A lead screw runs the length of a boring bar and turns in a cap at each end. I need the piece that takes out its end play and carries its thrust into the cap.

Measure from the cap's outer face. The cap has an M32 × 1.5 thread, 13 mm deep. A needle thrust bearing, 17 mm bore and 30 mm outside, lies below with its outer washer 11 mm down. The screw's 16.95 mm tail passes out through the middle and turns. Another unit bolts flat on the cap, so nothing may stand above the face.

The fitter sets it by feel from outside, with the tail in the way. In a jam the screw pushes with about 35 kN. Grease and some grit are about. We need 40 a year, two to a machine.

This is a threaded ring, turned from C45 and zinc plated. It fills the space there is: 10.5 mm long, from the bearing's washer to 0.5 mm below the cap's face.

The outer 8 mm carries the M32 × 1.5 thread. At 35 kN the thread sees about 35,000 / (π × 30.5 × 8 × 0.75) = 61 MPa in shear, which C45 takes easily. The inner 2.5 mm is turned down to 29.5 mm. It passes inside the cap's thread and presses squarely on the 30 mm washer.

The 17.5 mm bore leaves about 0.3 mm all round the turning tail. A hexagon would stand proud and a slot would be blocked by the tail, so two 3 mm holes, 4 deep and 24 mm apart, take a pin spanner.

Nothing in the ring's shape keeps it from turning back, and it is set by feel, not tightened. Left dry, it could creep back beside the turning screw, and the end play would return. So both threads are degreased and the ring is fixed with medium-strength thread-locking compound, kept out of the bearing.

CAD program (FreeCAD, mm):

```python
"""Thrust nut. z = 0 is the cap's inner face; its outer face is at z = CAP_T."""

import FreeCAD as App
import Part
from FreeCAD import Vector

CAP_T = 29
THRUST_NUT_AT = 18
THRUST_M = 32

# Screwed into the cap against the thrust bearing until the lead screw has no end play, thread M32x1.5
# Degrease both threads and fix with medium-strength thread-locking compound, kept out of the bearing
top = CAP_T - 0.5
nose = Part.makeCylinder((THRUST_M - 2.5) / 2, 2.5, Vector(0, 0, THRUST_NUT_AT))
body = Part.makeCylinder(
    THRUST_M / 2, top - (THRUST_NUT_AT + 2.5), Vector(0, 0, THRUST_NUT_AT + 2.5)
)
bore = Part.makeCylinder(17.5 / 2, top - THRUST_NUT_AT + 2, Vector(0, 0, THRUST_NUT_AT - 1))
holes = [Part.makeCylinder(3 / 2, 4 + 1, Vector(x, 0, top - 4)) for x in (12, -12)]

result = nose.fuse(body).cut(bore).cut(holes).removeSplitter()
Part.show(result)
```
